- Closes one cheek of a robot's wrist fork, and carries that side of the tilting body on a ball bearing.
- Datum: floor of the cheek's outer recess, depths inward. The recess is 156 mm wide and 10 deep, with six M5 threads on a 141 mm circle.
- The cheek's bore is 126 mm and runs to a depth of 25. Milling holds it only to 0.1 mm.
- Bearing 61820 (100 × 125 × 13): from 30 to 43. Lip seal 100 × 125 × 8: from 44 to 52.
- Radial load: 11 kN.
- A reducer on the far side must feel no press force when this part goes in.
- Slurry splashes outside.
- Volume: 60 a year.

Eleven kilonewtons have to pass from bearing to cheek, and six M5 screws shouldn't carry them. A close spigot does. As the bore varies by 0.1 mm, each spigot is turned 0.03 under the measured bore of its own fork. The two then stay a pair, which is acceptable at 60 a year.

6061-T6 is strong enough: 11 kN on the bearing's 100 × 13 mm seat is 8.5 MPa. It is turned, grooved, drilled, tumbled and painted.

A 155 mm flange fills the recess. The spigot has a groove for a 3 mm O-ring. A 108 mm shoulder stops the bearing's inner ring, and the 100 mm seat ends with the bearing, at a depth of 43. The bearing is pressed on at the bench, and its outer ring then slides into the tilting body.

The cover itself is too soft for the seal's track: a lip wants 45 HRC or more, and bare 6061-T6 has about 95 HB, so the lip would wear a groove and leak. So from a depth of 43 to its end at 53 the cover is turned down to 94 mm, less 0.06 for glue, and a steel ring, 94 × 100 × 10, hardened to 55 HRC and ground, is glued on there after the bearing. The glue goes all round, so that nothing seeps under the ring, whose inner end is rounded by 1 mm to slip through the lip unhurt.

An 84 mm hollow saves weight and leaves 8 mm under the bearing and 5 under the ring. The outer face has two shallow rings and four M5 threads.

The part in FreeCAD (millimetres):

```python
"""Round cover. z points inward, and the floor of the cheek's recess, from which depths are counted, is at z = -102."""

import math
import FreeCAD as App
import Part
from FreeCAD import Vector

PITCH = 0.8  # M5
CLEAR = 5.5  # M5
POINT = math.tan(math.radians(31))  # a drill's point, for each millimetre of radius
BREAK = 0.4  # chamfer on turned edges
SEAT = 0.008
SLIP = 0.03


def circle(d, count, start=0):
    angles = [math.radians(start + 360 * k / count) for k in range(count)]
    return [(d / 2 * math.cos(a), d / 2 * math.sin(a)) for a in angles]


GROOVE = (4, 2.3)
CHEEK = -112
CAP_SCREWS = circle(141, 6, 0)
# The last step carries a hardened steel ring, 94 x 100 x 10, on which the seal's lip runs; it is glued on after the bearing.
# steps of (diameter, up to z)
ROUND_CAP = [(155, CHEEK + 10), (126 - SLIP, -76), (108, -72), (100 + SEAT, -59), (94 - 2 * SLIP, -49)]
CAP_BORE = (84, -98, -49)  # diameter, floor, mouth
CAP_RINGS = [(110, 2), (64, 2)]  # face grooves: diameter, depth


def spun(profile):
    """Revolves (r, z) points round the z axis."""
    points = [Vector(r, 0, z) for r, z in profile]
    face = Part.Face(Part.makePolygon(points + points[:1]))
    return face.revolve(Vector(0, 0, 0), Vector(0, 0, 1), 360)


def ring(inner, outer, start, end):
    base = Vector(0, 0, start)
    return Part.makeCylinder(outer / 2, end - start, base).cut(Part.makeCylinder(inner / 2, end - start, base))


def lathe_profile():
    """(r, z) along the skin of the turned piece, with its outer corners broken."""
    out = [(0, CHEEK), (ROUND_CAP[0][0] / 2 - BREAK, CHEEK)]
    z = CHEEK + BREAK
    for d, end in ROUND_CAP:
        r = d / 2
        out += [(r, z), (r, end - BREAK), (r - BREAK, end)]
        z = end
    d, floor, mouth = CAP_BORE
    r = d / 2
    return out + [(r + BREAK, mouth), (r, mouth - BREAK), (r, floor), (0, floor)]


def drill(d, depth, spots):
    return [Part.makeCylinder(d / 2, depth + 1, Vector(x, y, CHEEK - 1)) for x, y in spots]


def tap(d, depth, spots):
    r, core = d / 2, (d - PITCH) / 2
    deep = depth + 2 * PITCH  # how deep the drill's full diameter goes
    hole = spun([(0, -1), (r, -1), (r, depth), (core, depth), (core, deep), (0, deep + core * POINT)])
    return [hole.translated(Vector(x, y, CHEEK)) for x, y in spots]


piece = spun(lathe_profile())

groove_d = 126 - 2 * GROOVE[1]
piece = piece.cut(ring(groove_d, groove_d + 20, -96, -96 + GROOVE[0]))

for d, depth in CAP_RINGS:
    piece = piece.cut(ring(d - 3, d + 3, CHEEK - 1, CHEEK + depth))

for tools in (drill(CLEAR, 11, CAP_SCREWS), drill(10, 5, CAP_SCREWS), tap(5, 7, circle(86, 4, 45))):
    for tool in tools:
        piece = piece.cut(tool)

result = piece
Part.show(result)
```
